This is the elbow of a small robot: it swings between two arm cheeks and carries the forearm's roll drive. Datum: elbow axis and midplane, x forward, z up.

- Cheeks: inner faces 58 mm each side.
- Right: reducer output face at 31 mm, 60 mm spigot, sixteen M3 threads on 54 mm; its body is 80 mm across.
- Left: bearing 70 × 90 × 10, from 61 to 71 mm, not to be located endways.
- Roll axis, 70 up: an identical reducer connection at x = 120, a turning collar at x = 147. Behind it a motor, face at x = 111, 72 mm flange with a groove for the heads of the reducer's screws, from 47 to 61 mm across and 3.5 deep, 42 mm pilot, 92 long, on four M3 screws 53 mm apart across and 39 mm in height, fitted from above. A 25 × 42 × 5 shaft seal sits in the pilot's bore. A harness loops behind the motor.
- Two 14 mm stop pins at (−50, 36) and (62, −4), from a face 47 mm right, in seats 14 deep. They bear on 11 mm and take 5.8 kN. Each carries a polyurethane ring, 22 mm across and 10 high, which is struck by a lug on the right cheek; the lug's tip passes 49 mm right.
- On top a cover, on four M3 screws; in the same face two M3, 18 mm apart, for the harness bracket, and an M4 earth screw.
- Gauges: two M3 on a pad 49 mm right, at (44, 37) and (56, 29), and two M4 on top of the nose, 20 mm apart across, at x = 133, z = 120.

Peak torque 70 N m. 3,000 a year.

The shape is a hollow box crossed by a drum, with a nose in front, so I cast it in A356 round two sand cores, with 4.5 mm walls. The drum is 102 mm across and ends 1.5 mm from each cheek.

The top is cut off along a plane that rises forward at 23°. At the nose it passes above the roll drive, so the bulkhead stays a closed ring, 9 mm thick, between motor and reducer. At the back it dips low, and motor and harness go in there. The nose is 89 mm across and stops 1 mm short of the collar.

The right reducer locates the housing. On the left a hollow trunnion runs from 60 to 72 mm, leaving the bearing's inner ring 1 mm clear of the shoulder, and the harness enters through it.

The stop seats are the weak spot. 5,800 / (14 × 11) is 38 MPa on average, but several times that at the mouth, because the blow lands outside the hole. It will yield locally, so the seats are gauged after a crash.

The model, in build123d:

```python
"""Elbow housing."""

import math
from collections import namedtuple
from functools import cache
from build123d import *

ELBOW_RISE = 70
RANGES = {1: (-165, 165), 2: (-110, 110), 3: (-110, 70), 4: (-160, 160), 5: (-120, 120), 6: (-400, 400)}
OVERRUN = 1  # the dampers are met this far past the working range
STOCK = 1.5
WALL = 4.5
DRAFT, LONG_DRAFT = math.tan(math.radians(1.5)), math.tan(math.radians(1.1))
LEAD_IN, EDGE_BREAK, FIT, DRILL_POINT = 0.5, 0.5, 0.03, 140
PRESS = 0.03  # pins and outer rings in their bores
MARK_WIDTH, MARK_DEPTH = 3, 1  # the notches that face each other across a joint at its zero
PITCH = {3: 0.5, 4: 0.7, 5: 0.8, 8: 1.25}
CLEAR = {3: 3.4, 4: 4.5, 5: 5.5}


def polar(r, angle):
    return r * math.cos(math.radians(angle)), r * math.sin(math.radians(angle))


def bolt_circle(d, count, first=0):
    return [polar(d / 2, first + k * 360 / count) for k in range(count)]


def corners(w, h, x=0, y=0):
    return [(x + i * w / 2, y + j * h / 2) for i, j in ((1, -1), (1, 1), (-1, 1), (-1, -1))]


def rounded(w, h, r, x=0, y=0):
    """An outline is a ring of circles (x, y, r), anticlockwise, joined by their tangents; r is negative in a hollow."""
    return [(*c, r) for c in corners(w - 2 * r, h - 2 * r, x, y)]


def facing(origin, out, x=None):
    return Plane(origin=origin, z_dir=out, x_dir=x or ((0, out[0], 0) if abs(out[0]) == 1 else (1, 0, 0)))


FORE = (1, 0, 0)
AFT = (-1, 0, 0)
LEFT = (0, 1, 0)
RIGHT = (0, -1, 0)
Motor = namedtuple("Motor", "side corner flange pilot bolts screw shaft reach stator brake encoder cap flat seat", defaults=(0,))
MOTOR_100 = Motor(58, 72, 7, 42, corners(39, 53), 3, 25, 0, 54, 20, 18, 56, 22)
Reducer = namedtuple("Reducer", "d ring length spline teeth bolts taps screw pilot nose o_ring cord")
SIZE_17 = Reducer(80, 16, 27, 60, 43, bolt_circle(74, 12, 15), bolt_circle(54, 16, 180 / 16), 3, 46, 5, 46, 1)
ELBOW_BEARING = (70, 90, 10)
BEARING_FACE = 61
BEARING_FLOAT = 1
PILOT_DEPTH = 2
DRUM_HALF = 56.5
DAMPER_D = 22
DAMPER_SEAT = 47
LUG_R = 5
STOP_SHANK = 14
STOP_BOSS = 24
STOP_SEAT = 36
SHORT_STOP_SEAT = 14
STOP_FLOOR = 7
STOP_3_R = 62
LUG_REACH = LUG_R + DAMPER_D / 2
CONTACT_3 = math.degrees(math.asin(LUG_REACH / STOP_3_R))
DAMPERS_3 = [polar(STOP_3_R, end - 90 + math.copysign(OVERRUN + CONTACT_3, end)) for end in RANGES[3]]
CHEEK_INSIDE = 58
ELBOW = [(-45, 96, 36), (-51, 36, 30), (-15, -12, 20), (40, 4, -20), (90, 42, 18), (90, 100, 18), (78, 121, 19)]
ELBOW_HALF, ELBOW_EDGE, ELBOW_BLEND, ELBOW_DRUM_R, SEAM_HEIGHT, SEAM_SLOPE = 45, 16, 4, 51, 67.5, 23
SEAM = Plane.XY.offset(SEAM_HEIGHT).rotated((0, -SEAM_SLOPE, 0))
SEAM_SCREWS, LEDGE = [(-78, 24), (-78, -24), (92, 35), (92, -35)], -68
NOSE_R, NOSE_END, NOSE_BLEND, COLLAR_FACE, BULKHEAD = 44.6, 146, 8, 147, 111
NOSE_PAD_AT, NOSE_PAD_TOP, NOSE_PAD_HOLES, SIDE_PAD_HOLES = 133, 50, [(0, -10), (0, 10)], [(44, 37), (56, 29)]
SIDE_LEDGE, ELBOW_EARTH = 30, (-44, 36)
BRACKET_SPAN = 18


def tangents(circles, inset=0):
    """For each circle of an outline: where its arc starts, its middle and where it ends."""
    normals = [math.atan2(b[1] - a[1], b[0] - a[0]) - math.acos((a[2] - b[2]) / math.dist(a[:2], b[:2])) for a, b in zip(circles, circles[1:] + circles[:1])]
    arcs = []
    for k, (x, y, r) in enumerate(circles):
        turn = (normals[k] - normals[k - 1]) % math.tau - (math.tau if r < 0 else 0)
        arcs.append([(x + (r - inset) * math.cos(a), y + (r - inset) * math.sin(a)) for a in (normals[k - 1] + turn * f for f in (0, 0.5, 1))])
    return arcs


def outline(circles, inset=0):
    arcs = tangents(circles, inset)
    with BuildSketch() as sketch:
        with BuildLine():
            for arc, following in zip(arcs, arcs[1:] + arcs[:1]):
                ThreePointArc(*arc)
                Line(arc[2], following[0])
        make_face()
    return sketch.face()


def drafted(circles, levels, plane=Plane.XY, first=0, last=0):
    """An outline lofted through levels (height, inset); first and last round the edges of its two ends."""
    with BuildPart() as body:
        loft([plane.offset(z) * outline(circles, inset) for z, inset in levels], ruled=True)
        for radius, (z, _) in ((first, levels[0]), (last, levels[-1])):
            if radius:
                fillet([e for e in body.edges() if abs(plane.to_local_coords(e @ 0.5).Z - z) < 1e-4], radius)
    return body.solid()


def taper(circles, start, end, plane=Plane.XY, inset=0, edge=0, draft=DRAFT):
    """An outline that narrows by the draft from start to end."""
    return drafted(circles, [(start, inset), (end, inset + abs(end - start) * draft)], plane, last=edge)


def profile(points):
    """A polygon; a third number rounds that corner."""
    with BuildSketch() as sketch:
        with BuildLine():
            Polyline(*[p[:2] for p in points], close=True)
        make_face()
        for p in points:
            if len(p) > 2:
                fillet(sketch.vertices().sort_by_distance((*p[:2], 0))[0], p[2])
    return sketch.face()


def turned(points, plane=Plane.XY):
    """A profile (radius, height) revolved about the plane's normal."""
    section = Plane(origin=plane.origin, x_dir=plane.x_dir, z_dir=-plane.y_dir)
    with BuildPart() as body:
        revolve(section * profile(points), Axis(plane.origin, plane.z_dir))
    return body.solid()


def rods(spots, d, start, end, plane=Plane.XY, draft=0, edge=0):
    """Round bosses or holes at spots of a plane, narrowing by the draft from start to end."""
    tip = (d / 2 - abs(end - start) * draft, end, edge)[:3 if edge else 2]
    return [turned([(0, start), (d / 2, start), tip, (0, end)], shifted(plane, *spot)) for spot in spots]


def rod(d, start, end, plane=Plane.XY, draft=0, edge=0):
    return rods([(0, 0)], d, start, end, plane, draft, edge)[0]


def prism(points, start, end, plane=Plane.XY):
    return Solid.extrude(plane.offset(start) * profile(points), plane.z_dir * (end - start))


def block(w, h, start, end, x=0, y=0, plane=Plane.XY):
    return prism(corners(w, h, x, y), start, end, plane)


def shifted(plane, x=0, y=0, z=0, turn=0):
    return Plane(plane.location * Pos(x, y, z) * Rot(0, 0, turn))


def cut(shapes):
    add(shapes, mode=Mode.SUBTRACT)


def blended(first, second, r):
    """Two bodies that flow into each other."""
    with BuildPart() as body:
        add(first + second)
        fillet([e for e in body.edges() if all(solid.shell().distance_to(e @ 0.5) < 0.001 for solid in (first, second))], r)
    return body.solid()


Skim = namedtuple("Skim", "name plane")
Pocket = namedtuple("Pocket", "name plane outline above")
Rim = namedtuple("Rim", "name plane outline width")
Bore = namedtuple("Bore", "name plane d depth cored fit above", defaults=(0, False, 0))
Spigot = namedtuple("Spigot", "name plane d depth around fit", defaults=(False,))
BackFace = namedtuple("BackFace", "name plane d depth through")
Drilled = namedtuple("Drilled", "name plane spots d depth above", defaults=(0,))
Sunk = namedtuple("Sunk", "name plane spots d depth above", defaults=(0,))
Reamed = namedtuple("Reamed", "name plane spots d depth through above", defaults=(False, 0))
Tapped = namedtuple("Tapped", "name plane spots d depth through above", defaults=(False, 0))
Notch = namedtuple("Notch", "name plane start end depth")
Slot = namedtuple("Slot", "name plane ends width depth")
Broken = namedtuple("Broken", "name plane outline")  # the edge round a cut face; the outline may be a single circle
Mouths = namedtuple("Mouths", "name plane spots d")  # the broken edges of holes
BACK_FACE_WIDTH = 4


def pilot(hole):
    """Diameter and depth of the drill that goes before a tap or reamer."""
    if isinstance(hole, Tapped):
        return round(hole.d - PITCH[hole.d], 1), hole.depth + (0.3 if hole.through else 2 * PITCH[hole.d])
    return round(hole.d - 0.2, 1), hole.depth + 1


def swept(f):
    """The metal that a feature takes away."""
    match f:
        case Skim():
            return [block(900, 900, 0, 30, plane=f.plane)]
        case Pocket():
            return [taper(f.outline, 0, f.above, f.plane, draft=0)]
        case Rim():
            band = Face(outline(f.outline, -2).outer_wire(), [outline(f.outline, f.width).outer_wire()])
            return [Solid.extrude(f.plane * band, f.plane.z_dir * 2 * STOCK)]
        case Bore(fit=True):
            return [turned([(0, -f.depth), (f.d / 2, -f.depth), (f.d / 2, -LEAD_IN), (f.d / 2 + LEAD_IN, 0), (0, 0)], f.plane)]
        case Bore():
            return [rod(f.d, -f.depth, f.above, f.plane)]
        case Spigot():
            top = [(f.d / 2 - LEAD_IN, 0), (f.d / 2, -LEAD_IN)] if f.fit else [(f.d / 2, 0)]
            return [turned([(f.d / 2, -f.depth), (f.around / 2, -f.depth), (f.around / 2, 0), *top], f.plane)]
        case BackFace():
            return [rod(f.d, -f.depth - BACK_FACE_WIDTH, -f.depth, f.plane)]
        case Notch():
            return [taper([(*f.start, MARK_WIDTH / 2), (*f.end, MARK_WIDTH / 2)], -f.depth, 0, f.plane, draft=0)]
        case Slot():
            return [taper([(*end, f.width / 2) for end in f.ends], -f.depth, 0, f.plane, draft=0)]
        case Mouths():
            return rods(f.spots, f.d + 2 * EDGE_BREAK, 0, -EDGE_BREAK, f.plane, draft=1)
        case Broken(outline=[(x, y, r)]):
            return [turned([(r - EDGE_BREAK, 0), (r + EDGE_BREAK, -2 * EDGE_BREAK), (r + EDGE_BREAK, 0)], shifted(f.plane, x, y))]
        case Broken():
            foot = (-2 * EDGE_BREAK, -EDGE_BREAK)
            return [taper(f.outline, foot[0], 0, f.plane, -2 * EDGE_BREAK, draft=0) - drafted(f.outline, [foot, (0, EDGE_BREAK)], f.plane)]
        case Drilled() | Sunk() | Reamed(through=True) | Tapped(through=True):
            return rods(f.spots, f.d, -f.depth, f.above, f.plane)
    d, depth = pilot(f)
    tip = depth + d / 2 / math.tan(math.radians(DRILL_POINT / 2))
    section = [(0, -tip), (d / 2, -depth), (d / 2, -f.depth), (f.d / 2, -f.depth), (f.d / 2, f.above), (0, f.above)]
    return [turned(section, shifted(f.plane, *spot)) for spot in f.spots]


def machine(features):
    for feature in features:
        cut(swept(feature))


def stop_seats(plane, spots, depth=STOP_SEAT):
    return Reamed("stop pins", plane, spots, STOP_SHANK - PRESS, depth)


def broken_rim(name, plane, r):
    return Broken(name, plane, [(0, 0, r)])


def zero_mark(axis, plane, r, angle, length=4):
    """A notch in a rim of radius r."""
    return Notch(f"zero mark of axis {axis}", plane, polar(r + MARK_WIDTH, angle), polar(r - MARK_DEPTH + MARK_WIDTH / 2, angle), length)


def bracket_holes(span=BRACKET_SPAN):
    return [(0, -span / 2), (0, span / 2)]


def drum(r, trunnion, end, plane):
    """A joint's drum, drafted from its middle, with stock on its right end and on the trunnion at its left."""
    half, small = DRUM_HALF + STOCK, trunnion / 2 + STOCK
    return turned([(0, -half), (r - half * LONG_DRAFT, -half), (r, 0), (r - half * LONG_DRAFT, half), (small + 3.5, half),
                   (small + 3, BEARING_FACE + STOCK), (small + 0.4, BEARING_FACE + STOCK), (small, end + STOCK), (0, end + STOCK)], shifted(plane, turn=-90))


def drum_edge(plane, r):
    return broken_rim("drum end", plane.offset(DRUM_HALF), r - DRUM_HALF * LONG_DRAFT)


def trunnion_cuts(plane, d, end, drum_r):
    """The reducer locates the joint; the inner ring of this second bearing is a sliding fit, and finds its place clear of the shoulder."""
    shoulder = BEARING_FACE - BEARING_FLOAT
    return [Bore("trunnion end", plane.offset(end), d + 6, 0, d - 30, above=2),
            Spigot("bearing seat", plane.offset(end), d - FIT, end - shoulder, d + 14, True),
            Spigot("drum end", plane.offset(shoulder), d + 5, shoulder - DRUM_HALF, 2 * drum_r + 2),
            drum_edge(plane, drum_r)]


ELBOW_RIGHT, ELBOW_LEFT = facing((0, 0, 0), RIGHT), facing((0, 0, 0), LEFT, AFT)
NOSE = facing((0, 0, ELBOW_RISE), FORE)
TRUNNION_3_END = BEARING_FACE + ELBOW_BEARING[2] + BEARING_FLOAT
OUTPUT_3, SEAT_4 = CHEEK_INSIDE - SIZE_17.length, COLLAR_FACE - SIZE_17.length
ELBOW_TIE = shifted(SEAM, -22, SIDE_LEDGE + 5, turn=-90)
NOSE_PAD = shifted(Plane.XY, NOSE_PAD_AT, 0, ELBOW_RISE + NOSE_PAD_TOP)


@cache
def elbow_body(inset=0):
    """Housing and cover as one: drafted from the middle for the die, its sides leaning in from the seam for the cover's mould."""
    side = Plane(origin=SEAM.origin + Vector(RIGHT) * (ELBOW_HALF - inset), z_dir=Vector(RIGHT) + SEAM.z_dir * LONG_DRAFT)
    with BuildPart() as body:
        add(taper(ELBOW, 0, 50, Plane.XZ, inset, draft=LONG_DRAFT))
        split(bisect_by=side, keep=Keep.BOTTOM)
        fillet(body.faces().sort_by(Axis.Y)[0].edges(), ELBOW_EDGE - inset)
        mirror(about=Plane.XZ)
    return body.solid()


@cache
def elbow_skin():
    nose = turned([(0, 80), (NOSE_R, 80), (NOSE_R - 0.4, NOSE_END + STOCK, 3), (0, NOSE_END + STOCK)], shifted(NOSE, turn=270))
    with BuildPart() as skin:
        add(blended(blended(elbow_body(), drum(ELBOW_DRUM_R, ELBOW_BEARING[0], TRUNNION_3_END, ELBOW_LEFT), ELBOW_BLEND), nose, NOSE_BLEND))
        split(bisect_by=SEAM.offset(STOCK), keep=Keep.BOTTOM)
        add(drafted(rounded(16, 15, 3, NOSE_PAD_AT, NOSE_PAD.origin.Z - 6), [(-17, 0.5), (0, 0), (17, 0.5)], Plane.XZ, 2, 2))  # gauge pad of axis 4
        add(taper([(58, 22, 3), (63, 30, 3), (43, 43, 3), (36, 30, 3)], 38, DAMPER_SEAT + 2, ELBOW_RIGHT, edge=1.5))  # gauge pad of axis 3
        for x, y in DAMPERS_3:
            add(taper([(x, y, 11), (0.7 * x, 0.7 * y, 11.5)], DAMPER_SEAT - SHORT_STOP_SEAT - STOP_FLOOR, DAMPER_SEAT + 1, ELBOW_RIGHT, edge=1))
        cut(rod(83.5, DRUM_HALF + 2, OUTPUT_3 + PILOT_DEPTH, ELBOW_RIGHT, DRAFT, 2))
    return skin.part


@cache
def elbow_room():
    """The hollow of housing, drum and nose"""
    with BuildPart() as room:
        add(elbow_body(WALL))
        add(turned([(0, -30), (46, -30), (46, 52.5, 2), (31, 54, 9), (31, 95), (0, 95)], shifted(ELBOW_LEFT, turn=-90)))
        cut(rod(93, 60, OUTPUT_3 - 6 - STOCK, ELBOW_RIGHT))
        cut(block(40, 100, -12, 5, LEDGE - 20, 0, SEAM))
        cut([taper([(x, y, 5.5), (x, 1.3 * y, 7)], 5, -12, SEAM) for x, y in SEAM_SCREWS[2:]])
        cut(rods(DAMPERS_3[:1], STOP_BOSS, 50, DAMPER_SEAT - SHORT_STOP_SEAT - STOP_FLOOR, ELBOW_RIGHT))
        cut(taper(rounded(46, 24, 3, -29, SIDE_LEDGE + 12), -12, 5, SEAM, draft=0))
        add(turned([(0, 80), (38, 80), (38, BULKHEAD - STOCK), (19.5, BULKHEAD - STOCK), (19.5, SEAT_4 + 4.5), (39, SEAT_4 + 4.5), (39, 170), (0, 170)], NOSE))
    return room.part


@cache
def elbow_casting():
    with BuildPart() as casting:
        add(elbow_skin())
        cut(elbow_room())
    return casting.part


ELBOW_CUTS = [
    *trunnion_cuts(ELBOW_LEFT, ELBOW_BEARING[0], TRUNNION_3_END, ELBOW_DRUM_R),
    Bore("seat of the screw heads", ELBOW_LEFT.offset(6 - OUTPUT_3), 61, 0, above=2),
    Skim("drum end", ELBOW_RIGHT.offset(DRUM_HALF)),
    drum_edge(ELBOW_RIGHT, ELBOW_DRUM_R),
    Bore("reducer 3 seat", ELBOW_RIGHT.offset(OUTPUT_3 + PILOT_DEPTH), SIZE_17.spline, PILOT_DEPTH, 0, True),
    Drilled("reducer 3 screws", ELBOW_RIGHT.offset(OUTPUT_3), SIZE_17.taps, CLEAR[3], 6),
    Sunk("damper seats", ELBOW_RIGHT.offset(DAMPER_SEAT), DAMPERS_3, DAMPER_D + 1, 0, 2),
    stop_seats(ELBOW_RIGHT.offset(DAMPER_SEAT), DAMPERS_3, SHORT_STOP_SEAT),
    Tapped("gauge screws of axis 3", ELBOW_RIGHT.offset(DAMPER_SEAT + 2), SIDE_PAD_HOLES, 3, 5),
    zero_mark(3, ELBOW_RIGHT.offset(DRUM_HALF), ELBOW_DRUM_R - DRUM_HALF * LONG_DRAFT, 90),
    Skim("nose end", NOSE.offset(NOSE_END)),
    Bore("room for reducer 4", NOSE.offset(NOSE_END), SIZE_17.d + 1.5, NOSE_END - SEAT_4 - 3, 38),
    Bore("reducer 4 seat", NOSE.offset(SEAT_4 + 3), SIZE_17.spline, 3, 38, True),
    Bore("seat of seal and motor 4", NOSE.offset(SEAT_4), MOTOR_100.pilot, SEAT_4 - BULKHEAD + 2, 38, True),
    BackFace("motor 4 face", NOSE.offset(SEAT_4), MOTOR_100.corner + 1, SEAT_4 - BULKHEAD, MOTOR_100.pilot),
    Drilled("reducer 4 screws", NOSE.offset(SEAT_4), SIZE_17.taps, CLEAR[3], SEAT_4 - BULKHEAD),
    Tapped("motor 4 screws", shifted(NOSE, z=SEAT_4 + 3, turn=90), MOTOR_100.bolts, 3, SEAT_4 + 3 - BULKHEAD, True),
    zero_mark(4, NOSE.offset(NOSE_END), NOSE_R - 0.4, 180),
    Pocket("gauge pad of axis 4", NOSE_PAD, rounded(22, 42, 5.5), 2),
    Tapped("gauge screws of axis 4", NOSE_PAD, NOSE_PAD_HOLES, 4, 6),
    Pocket("cover face", SEAM, rounded(226, 112, 11, 9, 0), 8),
    Tapped("cover screws", SEAM, SEAM_SCREWS, 3, 8),
    Tapped("cable bracket", ELBOW_TIE, bracket_holes(), 3, 8),
    Tapped("earth screw", SEAM, [ELBOW_EARTH], 4, 8.5),
]

with BuildPart() as housing:
    add(elbow_casting())
    machine(ELBOW_CUTS)

result = housing.part
```
